A placement head is pulled left and right by an open toothed belt. Both belt ends meet at an arm on the head, and this part holds them there.

Interfaces, from the middle of the arm's top edge (x along the belt, z up, y out from the arm's face):
- The arm is 31 mm wide. It has M3 threads at x = -8 and +8, z = -4.5.
- A lip 1.1 mm proud runs along the arm's top 2 mm.
- The belt is HTD 3M, 10 mm wide, between z = -8 and -18. Its back lies on the arm and is 1.1 mm thick when clamped; its teeth face outward. The ends meet at x = 0.
- The belt's other run passes 18 mm from the arm's face.

Each end may pull with 120 N. The head reverses all day. The part must come off with a hex key so that the belt can be changed. Yearly need: 300.

One plate can hold both ends, since they meet on the same face. It is milled from 6061-T6 bar, 31 x 19 x 4 mm. The width matches the arm and the height reaches 1 mm below the belt.

Ten grooves at 3 mm pitch take five teeth of each end. At 120 N that is 24 N a tooth. Six teeth an end would be better practice, but twelve grooves need 36 mm and the arm offers 31. I accept five.

The grooves are 2 mm wide and 1.3 mm deep, which leaves 2.7 mm of plate behind them. They run out at the lower edge, so the cutter enters from the side. At the top they stop short of the screw holes.

Two 3.4 mm holes sit between the lip and the belt. Tightening the screws presses the plate on both, and as both are 1.1 mm high it stays parallel to the arm. With M3 heads the stack stands about 8 mm off the arm, well inside the 18 mm.

The model, in CadQuery:

```python
"""X belt toe. Holds both ends of the X belt by their teeth.

Here x runs along the belt, y is up from the arm's top edge, and z looks toward the arm; the grooved face z = 0 lies 1.1 mm off the arm's face.
"""

import cadquery as cq

CLEARANCE = {2: 2.4, 2.5: 2.9, 3: 3.4, 4: 4.5, 5: 5.5}  # ISO 273
BELT_PITCH = 3
BELT_W = 10
GROOVE_W, GROOVE_DEPTH = 2, 1.3  # takes a tooth of HTD 3M
PULLEY_BELT = 8
FOOT_H, SHELL_H, DECK_T = 10, 90, 8
SHELL_TOP = FOOT_H + SHELL_H
DECK_Z = SHELL_TOP + DECK_T
ROD_H = 57
ROD_Z = DECK_Z + ROD_H
LEFT_TOP = 53
X_BELT_Z = LEFT_TOP + PULLEY_BELT
HEAD_Z = 138
ARM_W = 31
ARM_Z = (80, 101)
ARM_TOE_SCREWS = [(-8, 96.5), (8, 96.5)]
X_TOE_T, X_TOE_H, X_TOE_TEETH = 4, 19, 10  # five teeth for each end of the belt
X_TOE_GROOVES = [BELT_PITCH * (i - (X_TOE_TEETH - 1) / 2) for i in range(X_TOE_TEETH)]
X_TOE_GROOVE_END = ROD_Z + X_BELT_Z + BELT_W / 2 - HEAD_Z - ARM_Z[1]


def grooves(body, starts, length):
    """Round-ended grooves for a belt's teeth in the face z = 0; they run from the starts down along y."""
    return (
        body.faces(">Z")
        .workplane(origin=(0, 0, 0))
        .pushPoints([(x, y - length / 2) for x, y in starts])
        .slot2D(length + GROOVE_W, GROOVE_W, 90)
        .cutBlind(-GROOVE_DEPTH)
    )


toe = cq.Workplane("XY", origin=(0, -X_TOE_H, -X_TOE_T)).box(
    ARM_W, X_TOE_H, X_TOE_T, centered=(True, False, False)
)
toe = grooves(toe, [(x, X_TOE_GROOVE_END) for x in X_TOE_GROOVES], X_TOE_H)
toe = (
    toe.faces(">Z")
    .workplane(origin=(0, 0, 0))
    .pushPoints([(x, z - ARM_Z[1]) for x, z in ARM_TOE_SCREWS])
    .hole(CLEARANCE[3])
)

result = toe
```
